In a fermenter, beer is drawn just under its surface, through the open end of a short tube that a float carries.

- Hose: soft silicone, 6 mm inside, 8 mm outside, pushed 15 mm over the upper end. It must stay on by its own grip.
- Link ring to the float: 14 mm across, with a section of 1.3 x 2 mm. It hangs in the lower end, beside the inlet, and must swing freely.
- The float has little lift to spare: 3 g at most for this part.
- Lies in beer for weeks, then in cleaner at up to 45 °C.
- 10,000 a year.

Weight decides the wall. An 8 mm stainless tube with a 0.5 mm wall, 25 mm long, weighs 2.3 g; with a 1 mm wall it would weigh 4.4 g and break the limit.

The 8 mm outside stretches the 6 mm hose by a third, which holds it without a clip. Of the length, 15 mm sits in the hose and 10 mm stays free for the ring.

The ring hangs in a 3 mm hole, through one wall only, 3 mm from the inlet end. The ring's section measures at most 2.4 mm over its corners, so it turns freely, and 1.5 mm of steel remains below the hole.

The piece is sawn from drawn 304 tube and drilled. Tumbling takes off the burrs, which would otherwise cut the hose, and passivating follows.

CAD program (CadQuery, mm):

```python
"""Pickup tube."""

import cadquery as cq

TUBE_D = 8
PICKUP_WALL, PICKUP_L, PICKUP_HOLE_D, PICKUP_HOLE_Z = 0.5, 25, 3, 3

tube = (
    cq.Workplane("XY")
    .circle(TUBE_D / 2)
    .circle(TUBE_D / 2 - PICKUP_WALL)
    .extrude(PICKUP_L)
)
hole = (
    cq.Workplane("YZ", origin=(0, 0, PICKUP_HOLE_Z))
    .circle(PICKUP_HOLE_D / 2)
    .extrude(TUBE_D)
)

result = tube.cut(hole)
```
